Sensor holder of a titration stand. It slides on a vertical rod and carries electrodes and a dosing tip over a beaker. Origin: rod axis and the holder's top; y is negative toward the beaker.

- Rod: 10 mm. Beaker axis: y -88.
- Up to three electrodes at a time, with 12 mm shafts and 16 mm heads, 0.3 kg in all. At least two should take their leads in from the side.
- One dosing tip, 6.4 mm across, at y -72.5, hanging on an O-ring 9 mm across.
- A release lever, 15 mm wide, lies from y -55 to -5 and tips on a 2 mm pin at y -13, z -12. Its spring, 7 mm outside and 5.4 mm inside, stands at y -44 on a floor at z -22.
- Play on the rod may let the electrodes droop by 0.5 mm at most.
- Reagent drips; 1,500 a year.

Droop comes from play on the rod, so the bore is drilled after moulding, to 10.1 mm, and bears over a length of 25 mm. An electrode in the front socket, 107 mm out, then sinks by 0.1 / 25 × 107 = 0.4 mm.

Reagent drips and the volume suit moulded polypropylene. The piece is hollow from below, with outer walls of 2.2 mm. Its arm curves down toward the tail.

The round head is 48 mm across. Three 14 mm sockets break through its rim and leave a mouth of about 11 mm at their foot. A lead passes it, but a 12 mm shaft cannot fall out sideways. Neighbouring sockets are 15.5 mm apart, too close for 16 mm heads, so three electrodes use the outer two and a 12.5 mm hole in the middle. The web between neighbours is thin: 1.5 mm at the foot and, as the sockets widen upward, 0.9 mm at the top. The tip hangs in a 6.5 mm hole, and four more of that size are spare.

The lever's pocket leaves 0.3 mm a side and opens into the rod's bore, but only above z -10. Its floor lies 12 mm lower, so without a drain, reagent that drips in past the lever would stand there, and spill when the holder is taken off and tilted. A 6 mm hole through the floor at y -30 therefore drains the pocket into the open hollow below. A peg on its floor centres the spring. The pin's hole is 1.95 mm, so the pin presses in.

The model, in CadQuery:

```python
"""Clamp."""

import cadquery as cq
from math import cos, radians, sin, tan

WALL = 3
DRAFT = 0.6
TIP_HOLE_D = 6.5
STIR_Y = 85
STAND_Y = 173
STAND_D = 10
CLAMP_H = 25
CLAMP_R = 24
CLAMP_WALL = 2.2
CLAMP_HEAD_Y = STIR_Y - STAND_Y
ARM_HALF, ARM_TAIL_Y, ARM_BEND_Y, ARM_DROP = 11, 26, -56, (9, 13)
SLOT_D, SLOT_R, SLOT_STEP, CENTRE_HOLE_D, TIP_R, SPARE_HOLES = 14, 19, 48, 12.5, 15.5, (5, 48, 132, 175)
LEVER_HALF = 7.5
LEVER_Y = (-55, -STAND_D / 2)
LEVER_PIVOT = (-13, -12)
LEVER_PIN_D = 2
LEVER_SPRING_Y, LEVER_FLOOR = -44, -22
LEVER_DRAIN_Y, LEVER_DRAIN_D = -30, 6
CLAMP_SPRING_D = 7
FAR = 400
ORIGIN = [(0, 0)]


def lean(height, angle=DRAFT):
    return abs(height) * tan(radians(angle))


def both(half):
    return (-half, half)


def rectangle(width, length, radius=0):
    plan = cq.Sketch().rect(width, length)
    return plan.vertices().fillet(radius).reset() if radius else plan


def block(xs, ys, zs, radius=0, draft=DRAFT):
    """A rectangle at zs[0], carried to zs[1]; draft narrows it on the way."""
    width, length, height = xs[1] - xs[0], ys[1] - ys[0], zs[1] - zs[0]
    less = lean(height, draft)
    start = rectangle(width, length, radius)
    end = rectangle(width - 2 * less, length - 2 * less, radius and radius - less)
    return (
        cq.Workplane("XY", origin=(sum(xs) / 2, sum(ys) / 2, zs[0]))
        .placeSketch(start, end.moved(cq.Location(cq.Vector(0, 0, height))))
        .loft(ruled=True)
    )


def rounds(places, d, zs, draft=DRAFT):
    """Pins, bosses or holes of diameter d at zs[0], carried to zs[1]; draft narrows them on the way."""
    height = abs(zs[1] - zs[0])
    way = cq.Vector(0, 0, 1 if zs[1] > zs[0] else -1)
    return cq.Workplane("XY").newObject(
        [
            cq.Solid.makeCone(d / 2, d / 2 - lean(height, draft), height, cq.Vector(x, y, zs[0]), way)
            for x, y in places
        ]
    )


def round_head(radius, *angles):
    return [(radius * cos(radians(a)), CLAMP_HEAD_Y + radius * sin(radians(a))) for a in angles]


HEAD = [(0, CLAMP_HEAD_Y)]
TIP_AT = round_head(TIP_R, 90)[0]
CLAMP_FOOT = -CLAMP_H - ARM_DROP[1]


def arm_side(top, drop):
    """All that lies below the line that runs level at top and then curves down toward the tail."""
    return (
        cq.Workplane("YZ")
        .moveTo(-FAR, top)
        .lineTo(ARM_BEND_Y, top)
        .tangentArcPoint((ARM_TAIL_Y + 2, top - drop), relative=False)
        .lineTo(FAR, top - drop)
        .lineTo(FAR, -FAR)
        .lineTo(-FAR, -FAR)
        .close()
        .extrude(FAR, both=True)
    )


def clamp_room():
    """Hollows under the head and the tail."""
    inside = both(ARM_HALF - CLAMP_WALL)
    full = (CLAMP_FOOT, 0)
    tail = (
        block(inside, (0, ARM_TAIL_Y - CLAMP_WALL), full, 6.8)
        .union(block(inside, (0, ARM_TAIL_Y / 2), full))
        .intersect(arm_side(-WALL, ARM_DROP[0]))
    )
    return (
        rounds(HEAD, 2 * (CLAMP_R - CLAMP_WALL), (CLAMP_FOOT, -CLAMP_WALL - 0.3))
        .union(block(inside, (CLAMP_HEAD_Y, LEVER_Y[0] - WALL), (CLAMP_FOOT, -CLAMP_WALL - 0.3)))
        .cut(block(both(FAR), (-FAR, CLAMP_HEAD_Y - 3), full, draft=-DRAFT))
        .cut(rounds(HEAD, CENTRE_HOLE_D + 2 * CLAMP_WALL, full, -DRAFT))
        .cut(rounds([TIP_AT], TIP_HOLE_D + 3.4, full, -DRAFT))
        .cut(block(both(1), (CLAMP_HEAD_Y, TIP_AT[1]), full, draft=-DRAFT))
        .union(rounds(round_head(10.5, *(270 + way * SLOT_STEP / 2 for way in (-1, 1))), 3.6, (CLAMP_FOOT, -WALL)))
        .union(tail)
        .union(block(inside, (LEVER_Y[0] + 1, 0), (CLAMP_FOOT, LEVER_FLOOR - CLAMP_WALL), 1))
        .union(block(inside, (LEVER_PIVOT[0] + 7, 1), (CLAMP_FOOT, LEVER_PIVOT[1])))
        .cut(rounds(ORIGIN, STAND_D + 3.5, full, -DRAFT))
        .cut(block(both(ARM_HALF), both(1), full, draft=-DRAFT))
    )


sockets = round_head(SLOT_R, *(270 + k * SLOT_STEP for k in (-1, 0, 1)))
spare_holes = cq.Workplane("XY").pushPoints(round_head(TIP_R, *SPARE_HOLES)).circle(TIP_HOLE_D / 2).extrude(-WALL)
rod_bore = cq.Workplane("XY").circle((STAND_D + 0.1) / 2).extrude(CLAMP_FOOT)
pin_hole = cq.Workplane("YZ").moveTo(*LEVER_PIVOT).circle((LEVER_PIN_D - 0.05) / 2).extrude(ARM_HALF, both=True)

clamp = (
    rounds(HEAD, 2 * CLAMP_R, (CLAMP_FOOT, 0))
    .union(block(both(ARM_HALF), (CLAMP_HEAD_Y, ARM_TAIL_Y), (CLAMP_FOOT, 0), ARM_HALF - 2))
    .intersect(arm_side(0, ARM_DROP[0]))
    .cut(arm_side(-CLAMP_H, ARM_DROP[1]))
    .cut(clamp_room())
    .cut(rounds(sockets, SLOT_D, (-CLAMP_H, 0), -DRAFT))
    .cut(rounds(HEAD, CENTRE_HOLE_D, (-CLAMP_H, 0), -DRAFT))
    .cut(spare_holes)
    .cut(rounds([TIP_AT], TIP_HOLE_D, (-CLAMP_H, 0), -DRAFT))
    .cut(block(both(LEVER_HALF + 0.3), (LEVER_Y[0] - 1, LEVER_PIVOT[0] + 5), (LEVER_FLOOR, 1), draft=-DRAFT))  # the lever's pocket
    .cut(block(both(LEVER_HALF + 0.45), (LEVER_PIVOT[0], LEVER_Y[1] + 2), (LEVER_PIVOT[1] + 2, 1), draft=-DRAFT))
    .cut(rounds([(0, LEVER_DRAIN_Y)], LEVER_DRAIN_D, (LEVER_FLOOR + 1, CLAMP_FOOT), -DRAFT))  # drains the pocket into the hollow below
    .union(rounds([(0, LEVER_SPRING_Y)], CLAMP_SPRING_D - 2.4, (LEVER_FLOOR, LEVER_FLOOR + 4), 2))
    .cut(rod_bore)
    .cut(pin_hole)
)

result = clamp
```
